The outermost winding of a transformer coil needs a covering that insulates it, holds its turns and braces its four taps. That winding is 163 x 234 mm outside with 52 mm corners and 224 mm high, with insulating collars that bring the coil to 254 mm, where steel yokes press on its ends; a second coil stands 15 mm from it. Each tap is a loop of aluminium strip, 6 mm thick and 9.5 mm high, that sticks out 40 mm at the front and has a bolting flag already welded over its last 16 mm, so cable pull and spanner slips bend it at the root. Seen from the front and from the top down, the taps stand 25 mm left, right, left and right of the coil's middle, at 58 and 10 mm above its mid-height and 38 and 86 mm below. The surface may reach 190 °C, and output is 2,000 coils a year.

Four loops already stand out from the coil when it is covered, so no ready-made sleeve could pass over them. Glass tape can be worked round each one, and varnish then sets it hard. Glass also stands the 190 °C.

The tape is wound at 16 mm pitch to a thickness of 1 mm. With both coils covered, 13 mm stays open between them for air. The wrap is 250 mm high and drawn in over the collars with a rounded shoulder. It stops 2 mm short of each end, so the yokes press on the collars and not on the tape's edge.

At every tap the tape is gathered into a cone that spreads over the coil's face and runs 18 mm out along the loop, narrowing to 1 mm all round. Once hard, it supports the strip at the root, where a pull on the flag bends it most. The outer 22 mm stays free, which keeps the tape 6 mm away from the flag.

The model, in CadQuery:

```python
"""Outer wrap."""

import cadquery as cq

BOTH = (-1, 1)
WIDTH = 578
DEPTH = 514
LEG = 88
STACK = 127
WINDOW_H = 256
TAP_TURNS = 4
PRIMARY_STRIP = (9.5, 3)
WINDING_H = 224
INSULATOR_T = 1
WEDGE_GAP = 5
TUBE_PLAY = 2
PAPER, SECONDARY_BUILD, PRIMARY_BUILD, WRAP_T = 1.5, 12, 13.5, 1
STICK_L = 20
STICK_W = 8
BARRIER_R, SHOULDER_R, WRAP_H, LAP_PITCH, LAP_W, LAP_DEPTH = 37, 6, 250, 16, 1, 0.3
TAP_X = 25
TAP_TOP = 58
TAP_REACH = 40
TURN_PITCH = 12
TENT_L, TENT_H, TENT_RISE, TAPED_L = 108, 32, 7, 18  # the tape gathered round a tap
COIL_H = WINDOW_H - 2 * INSULATOR_T
TAP_H = PRIMARY_STRIP[0]
TAP_T = 2 * PRIMARY_STRIP[1]
TAPS = [(BOTH[k % 2], TAP_TOP - TAP_TURNS * TURN_PITCH * k) for k in range(4)]  # side, height


def grown(outline, build):
    width, depth, radius = outline
    return width + 2 * build, depth + 2 * build, radius + build


TUBE_BORE = (LEG + TUBE_PLAY, STACK + 2 * WEDGE_GAP, WEDGE_GAP)  # width, depth, corner radius
SECONDARY_BORE = grown(TUBE_BORE, PAPER)
DUCT_BORE = grown(SECONDARY_BORE, SECONDARY_BUILD)
BARRIER_BORE = (DUCT_BORE[0] + 2 * STICK_W, DUCT_BORE[1] + 2 * STICK_L, BARRIER_R)
PRIMARY_BORE = grown(BARRIER_BORE, PAPER)
WRAP_BORE = grown(PRIMARY_BORE, PRIMARY_BUILD)
TAP_ROOTS = [(side * TAP_X, -WRAP_BORE[1] / 2, z) for side, z in TAPS]


def block(outline, height):
    width, depth, radius = outline
    return cq.Workplane("XY").box(width, depth, height).edges("|Z").fillet(radius)


def sleeve(bore, build, height):
    # A ring round the coil, centred on its mid-height; it cuts the seams in the tape
    return block(grown(bore, build), height).cut(block(bore, height))


def shouldered(build):
    """The outside of a coil, drawn in over its collars."""
    body = block(grown(WRAP_BORE, build), COIL_H + 2 * build)
    return body.faces("|Z").edges().fillet(SHOULDER_R + build)


wrap = shouldered(WRAP_T).intersect(cq.Workplane("XY").box(WIDTH, DEPTH, WRAP_H))

lap = sleeve(grown(WRAP_BORE, WRAP_T - LAP_DEPTH), WRAP_T, LAP_W)  # the seam between two turns of tape
for k in range(WINDING_H // LAP_PITCH + 1):
    wrap = wrap.cut(lap.translate((0, 0, k * LAP_PITCH - WINDING_H / 2)))

foot = cq.Sketch().rect(TENT_L, TENT_H).vertices().fillet(0.45 * TENT_H)
neck = cq.Sketch().rect(TAP_T + 2 * WRAP_T, TAP_H + 2 * WRAP_T).vertices().fillet(WRAP_T)
for x, y, z in TAP_ROOTS:  # gathered and varnished hard, the tape insulates and braces each loop
    tent = (
        cq.Workplane("XZ", origin=(0, y + TENT_RISE, z))
        .placeSketch(foot, neck.moved(cq.Location(cq.Vector(x, 0, 2 * TENT_RISE))))
        .loft()
    )
    taped = (
        cq.Workplane("XZ", origin=(x, y - TENT_RISE, z))
        .placeSketch(neck)
        .extrude(TAPED_L - TENT_RISE)
    )
    wrap = wrap.union(tent).union(taped)

wrap = wrap.cut(shouldered(0))
for root in TAP_ROOTS:
    wrap = wrap.cut(cq.Workplane("XY").box(TAP_T, 2 * TAP_REACH, TAP_H).translate(root))

result = wrap
```
